We need the left side wall of a display robot's chassis, 200 a year. Datum: the floor midway between the drive wheels, x to the left, y to the rear.

The wall joins the base plate (top at z 35) to the top plate (underside at z 238), whose M5 screws come down at x 139, y −300, −110, 85 and 222. Ahead of y −185 a lidar looks out under a shelf with its top at z 152. Carry that shelf by M4 screws at x 139, y −315 and −215, and keep the space below it clear.

A battery tray slides past at x 114. The wheel's axle, with its cable boot, ends at x 135, y 0, z 70 and moves 15 mm down and 13 up; its leads pass inboard there. Brake lead and release cable cross between y −110 and −20, z 165 to 200.

A push on the screen pulls or presses with 530 N, besides 200 N of dead weight. The robot works indoors.

The wall has 21 mm between tray and axle, so a single sheet does: 3 mm S235, laser cut and folded, its upright at x 122 to 125. The top edge folds outward to x 148 under the top plate's screws, with holes for M5 clinch nuts, as 3 mm is thin for an M5 thread. The net pull is 330 N. Even on one screw, 14 mm from the upright, it makes about 62 MPa in 50 mm of flange.

Ahead of y −185 I cut away everything below the shelf. The wall reaches forward there as a shallow beam, and a second flange, with M4 clinch nut holes, sits on the shelf. A 50 × 56 mm opening gives the axle's leads room to move with the wheel. The front one of two 170 × 70 mm windows passes the brake lead and cable. Three 24 mm tabs drop into the base plate and place the wall for welding.

CAD program (build123d, mm):

```python
"""Left wall."""

import math
from build123d import *

LENGTH = 770
WIDTH = 572
CEILING = 150
SEAM = 245
WALL = 3
BASE_Z = 30
BASE_T = 5
TOP_T = 4
FRAME_T = 3
THIN = 2
FLOOR, TOP = BASE_Z + BASE_T, SEAM - WALL
UNDER = TOP - TOP_T
FRAME_X, FRAME_Y, FRAME_NOSE, FRAME_FLANGE = 122, (-185, 290), -330, 148
TAB_L = 24
TAB_H = 4
WALL_TABS = (-150, 60, 250)
WHEEL_D = 140
AXLE_Z = WHEEL_D / 2
CLINCH = {3: 4.2, 4: 5.4, 5: 6.4, 6: 8.7}  # holes of self-clinching nuts


def both(points):
    """The points and their mirror images across the centre line."""
    return [(s * x, y) for s in (1, -1) for x, y in points]


TOP_SCREWS = both([(139, y) for y in (-300, -110, 85, 222)])
SHELF_SCREWS = both([(139, -315), (139, -215)])


def level(z):
    return Plane.XY.offset(z)


def lengthwise(x):
    return Plane.YZ.offset(x)


def across(y):
    return Plane.XZ.offset(-y)


def path(points, closed=False):
    """Straight lines through (u, v), rounded at each (u, v, radius)."""
    spots, bends = [Vector(p[0], p[1]) for p in points], []
    for k, p in enumerate(spots):
        if len(points[k]) < 3:
            bends.append([p])
            continue
        r, a, b = points[k][2], (spots[k - 1] - p).normalized(), (spots[(k + 1) % len(spots)] - p).normalized()
        half = math.radians(a.get_angle(b)) / 2
        bends.append([p + a * (r / math.tan(half)), p + (a + b).normalized() * (r / math.sin(half) - r), p + b * (r / math.tan(half))])
    edges = []
    for k, bend in enumerate(bends):
        if len(bend) == 3:
            edges.append(Edge.make_three_point_arc(*bend))
        if closed or k < len(bends) - 1:
            edges.append(Edge.make_line(bend[-1], bends[(k + 1) % len(bends)][0]))
    return Wire(edges)


def outline(*points):
    return Face(path(points, closed=True))


def beside(points, gap):
    """The path that runs a gap to the left of this one; a list gives each line its own gap."""
    spots = [Vector(p[0], p[1]) for p in points]
    ways = [(b - a).normalized() for a, b in zip(spots, spots[1:])]
    gaps = gap if isinstance(gap, list) else [gap] * len(ways)
    ends = [(spots[k].X - ways[k].Y * gaps[k], spots[k].Y + ways[k].X * gaps[k]) for k in (0, -1)]
    corners = []
    for k in range(1, len(ways)):
        turn = ways[k - 1].cross(ways[k]).Z
        p = spots[k] + (ways[k] * gaps[k - 1] - ways[k - 1] * gaps[k]) / turn
        corners.append((p.X, p.Y, points[k][2] - math.copysign(min(gaps[k - 1 : k + 1], key=abs), turn * gaps[k])))
    return [ends[0], *corners, ends[1]]


def strip(points, t):
    """The section of bent sheet that lies to the left of the points. A corner without a radius has one thickness inside."""
    points = list(points)
    for k in range(1, len(points) - 1):
        a, b, c = (Vector(*p[:2]) for p in points[k - 1 : k + 2])
        if len(points[k]) < 3:
            points[k] = (*points[k], 2 * t if (b - a).cross(c - b).Z > 0 else t)
    return outline(*points, *beside(points, t)[::-1])


def pegs(plane, points, d, height, mode=Mode.ADD):
    with Locations(*[plane.location * Pos(*p) for p in points]):
        Cylinder(d / 2, abs(height), align=(Align.CENTER, Align.CENTER, Align.MIN if height > 0 else Align.MAX), mode=mode)


def holes(plane, points, d, depth):
    """Holes that enter at the plane and run against its normal."""
    pegs(plane, points, d, -depth, Mode.SUBTRACT)


def tab(u, root, tip):
    """A tab with a lead-in, from the height root to the height tip."""
    a, b, lead = u - TAB_L / 2, u + TAB_L / 2, tip - math.copysign(1, tip - root)
    points = [(a, root), (b, root), (b, lead), (b - 1, tip), (a + 1, tip), (a, lead)]
    return outline(*(points if tip > root else points[::-1]))


side = 1

shelf, x, tip = CEILING + THIN, FRAME_X + FRAME_T, FRAME_Y[0] - 15
with BuildPart() as wall:
    with BuildSketch(across(FRAME_Y[1])):
        add(strip([(x, FLOOR), (x, UNDER - FRAME_T), (FRAME_FLANGE, UNDER - FRAME_T)], FRAME_T))
    extrude(amount=FRAME_Y[1] - FRAME_NOSE)
    with BuildSketch(Plane.YZ):
        with Locations((FRAME_Y[0], shelf + 2 * FRAME_T + 4)):
            Rectangle(LENGTH, LENGTH, align=Align.MAX)
        with Locations((-55, 172), (165, 172)):
            RectangleRounded(170, 70, 15)
        with Locations((0, AXLE_Z + 2)):  # way of the motor cable
            RectangleRounded(50, 56, 12)
    extrude(amount=WIDTH, mode=Mode.SUBTRACT)
    with BuildSketch(lengthwise(FRAME_X)):
        add([tab(y, FLOOR, FLOOR - TAB_H) for y in WALL_TABS])
    extrude(amount=FRAME_T)
    with BuildSketch(across(tip)):
        add(strip([(FRAME_FLANGE, shelf), (FRAME_X, shelf, 2 * FRAME_T), (FRAME_X, shelf + 20)], -FRAME_T))
    extrude(amount=tip - FRAME_NOSE)
    holes(level(UNDER), TOP_SCREWS, CLINCH[5], FRAME_T)
    holes(level(shelf + FRAME_T), SHELF_SCREWS, CLINCH[4], FRAME_T)
    if side < 0:
        mirror(about=Plane.YZ, mode=Mode.REPLACE)

result = wall.part
```
